- Divides a pool vacuum's suction side (cup, below) from its outflow (above), and surrounds the impeller.
- Datum: the stick's axis; z up from the cup's rim.
- Cup: inside, at z −26, 113.6 mm wide and from y −58.8 to +57.9, with four bowed faces. A rubber gasket 6.8 mm high, stretched round this part at z −30 to −23, seals to it.
- Impeller: 24 mm across, z 62 to 72, 14,000 rpm; its shaft ends at z 57. Fingers must not reach it.
- Motor hub: 17 mm across, down to z 75.4. The plate round it is 56 mm across, at z 86, with screw heads down to z 82.6; the capsule's floor is at z 89.
- Capsule above: four feet, 6.5 mm across, at x ±24, y ±24, z 74, for 2.9 x 13 mm screws from below.
- Outlets: both sides of the surrounding shell, z 69 to 84. The swirl should be taken out of the flow.
- Filter: its top at z 47.8 must not rise more than 3 mm.
- Pressure: 9 kPa, higher above.
- 50,000 a year, chlorinated water.

The 9 kPa acts on everything inside the gasket, roughly 12,000 mm², and pushes down with about 108 N, or 27 N on each screw. ABS carries that with a 3 mm bulkhead at z 64 to 67, and injection moulding forms all the rest with it.

The shroud's bore is 24.8 mm at its narrowest and, with its draft, 25.1 mm at the blades, which leaves them about 0.5 mm. It opens as a bell mouth at z 51, where six spokes, 1.6 mm wide, guard the impeller and still clear the shaft's end by 2 mm. Eight radial vanes, 15 mm high, stand on the bulkhead to take the swirl out. They start at the shroud's wall and end at z 82. The flow leaves the shroud at z 72 and has 14 mm of height under the motor's plate, of which the vanes cover 10 mm; if they ended at z 74, where the capsule's feet stand, they would cover 2 mm and miss most of the flow. They still clear the screw heads above by 0.6 mm.

A skirt follows the cup's outline down to z −47. Its groove is 7 mm high and about 2 mm deep, with 1.6 mm of wall left behind it; two jaws of the mould form it. Inside, four ribs end at z 50.3, 2.5 mm over the filter. Four hollow posts take the screws, and shallow sockets on their tops centre the capsule's feet.

CAD program (FreeCAD, mm):

```python
"""Pump housing."""

import math
import FreeCAD as App
import Part
from FreeCAD import Vector

DRAFT = 1
SCREW_HOLE = 3.2
SCREW_WELL, BOSS_D = 6.4, 6.5
SIDE_R, FACE_R, CORNER_R, WIDEST_Y = 170, 150, 13, -10
BASKET_Y = -1.5
BASKET_ROWS = ((-152, 37.3, -3.5, 9), (-114, 41.2, BASKET_Y, 5.5), (46, 43.3, BASKET_Y, 5.5))
FILTER_GAP = 2.5  # between the filter's top and the ribs that hold it down
BAND_ROW = (59.9, -61.9, 61)  # the cup's outline at the gasket
BAND_Z, BAND_TOP = -47, 4
GASKET_Z = (-30, -23)
GASKET_GROOVE = 5.9
BULKHEAD_Z, BULKHEAD_TOP = 64, 67
SHROUD_R, SHROUD_Z, GUARD_HEIGHT, GUARD_BARS, VANES = 12.4, (51, 72), 4, 6, 8
PUMP_SCREWS = [(x, y) for x in (24, -24) for y in (24, -24)]
CAPSULE_Z = 89
CAPSULE_FOOT = 15


def lean_in(height, draft=DRAFT):
    return abs(height) * math.tan(math.radians(draft))


def turned(points):
    """A solid turned about Z through (radius, height) points, from the bottom up."""
    parts = []
    for (r1, z1), (r2, z2) in zip(points, points[1:]):
        if r1 == r2:
            parts.append(Part.makeCylinder(r1, z2 - z1, Vector(0, 0, z1)))
        else:
            parts.append(Part.makeCone(r1, r2, z2 - z1, Vector(0, 0, z1)))
    return parts[0].multiFuse(parts[1:]) if len(parts) > 1 else parts[0]


def pin(d, start, end, draft=DRAFT):
    """A boss or core pin that is d across at its start and narrows toward its end."""
    return turned([(d / 2, start), (d / 2 - lean_in(end - start, draft), end)])


def bar(length, width, start, end, draft=DRAFT):
    """A rib, pad or pocket that narrows from its start toward its end."""
    sections = []
    for z, inset in ((start, 0), (end, lean_in(end - start, draft))):
        x, y = length / 2 - inset, width / 2 - inset
        corners = [Vector(-x, -y, z), Vector(x, -y, z), Vector(x, y, z), Vector(-x, y, z)]
        sections.append(Part.makePolygon(corners + corners[:1]))
    return Part.makeLoft(sections, True, True)


def outline(z, half, front, rear, inset=0):
    """The body's section: four crowned faces joined by round corners."""
    side = Vector(half - SIDE_R, WIDEST_Y, z)
    arcs = []
    for y, way in ((front, -1), (rear, 1)):
        face = Vector(0, y - way * FACE_R, z)
        a, b, step = SIDE_R - CORNER_R, FACE_R - CORNER_R, face - side
        distance = step.Length
        run = (a * a - b * b + distance**2) / (2 * distance)
        step.normalize()
        corner = side + step * run + Vector(-step.y, step.x, 0) * (way * math.sqrt(a * a - run * run))
        to_face, to_side = (corner - face).normalize(), (corner - side).normalize()
        between = (to_face + to_side).normalize()
        arcs.append([corner + v * (CORNER_R - inset) for v in (to_face, between, to_side)])
    right = [*arcs[0], Vector(half - inset, WIDEST_Y, z), *arcs[1][::-1]]
    left = [Vector(-p.x, p.y, z) for p in right[::-1]]
    points = [*right, Vector(0, rear - inset, z), *left, Vector(0, front + inset, z), right[0]]
    return Part.Wire([Part.Arc(*points[k:k + 3]).toShape() for k in range(0, 16, 2)])


def band(*steps):
    """A length of the pump housing's outline through (z, inset) steps."""
    return Part.makeLoft([outline(z, *BAND_ROW, inset) for z, inset in steps], True, True)


def at_screws(shape):
    """Copies of a shape at the pump's screws."""
    return [shape.translated(Vector(x, y, 0)) for x, y in PUMP_SCREWS]


def around(shape, radius, angles):
    """Copies of a shape set out at a radius and turned about Z."""
    moved = shape.translated(Vector(radius, 0, 0))
    return [moved.rotated(Vector(0, 0, 0), Vector(0, 0, 1), angle) for angle in angles]


COVER_THICK = 1.8
POST_TOP = CAPSULE_Z - CAPSULE_FOOT
VANE_TOP = 82  # just under the screw heads of the motor's plate

low, high = SHROUD_Z
housing = band((BAND_Z, 4.85), (GASKET_Z[0], 3.9))
housing = housing.fuse(band((GASKET_Z[0], GASKET_GROOVE), (GASKET_Z[1], GASKET_GROOVE)))
housing = housing.fuse(band((GASKET_Z[1], 3.7), (BAND_TOP, 3.4)))
housing = housing.fuse(band((BAND_TOP, 4.9), (BULKHEAD_TOP, 5.6)))
housing = housing.multiFuse(at_screws(pin(SCREW_WELL + 4.6, BULKHEAD_TOP, POST_TOP + 1.5)))
# Vanes take the swirl out of the flow
vane = bar(36, 2.2, BULKHEAD_TOP, VANE_TOP)
housing = housing.multiFuse(around(vane, 32, [(k + 0.5) * 360 / VANES for k in range(VANES)])).removeSplitter()

cavity = band((BAND_Z, 6), (BAND_Z + 4, 7.3), (BULKHEAD_Z, 8.5))
# Four ribs hold the filter down
rib = bar(22, 2, BULKHEAD_Z, BASKET_ROWS[-1][0] + COVER_THICK + FILTER_GAP)
cavity = cavity.cut(around(rib, 46, (0, 90, 180, 270)))
housing = housing.cut(cavity)

# Shroud with a bell mouth and a guard
housing = housing.fuse(turned([(SHROUD_R + 3.6, low), (SHROUD_R + 3.9, BULKHEAD_Z), (SHROUD_R + 2.4, BULKHEAD_TOP), (SHROUD_R + 2.2, high)])).removeSplitter()
housing = housing.cut(turned([(SHROUD_R + 1.8, low), (SHROUD_R, low + GUARD_HEIGHT), (SHROUD_R + 0.2, high)]))
guard = bar(2 * SHROUD_R + 5, 1.6, low + GUARD_HEIGHT, low)
housing = housing.multiFuse(around(guard, 0, [k * 360 / GUARD_BARS for k in range(GUARD_BARS // 2)])).removeSplitter()

for core in (
    pin(SCREW_WELL + 0.2, BULKHEAD_Z - 1, POST_TOP - 2.5),
    pin(SCREW_HOLE, BULKHEAD_Z, POST_TOP + 1, 0),
    pin(BOSS_D + 0.4, POST_TOP, POST_TOP + 2, -10),
):
    housing = housing.cut(at_screws(core))

result = housing.removeSplitter()
Part.show(result)
```
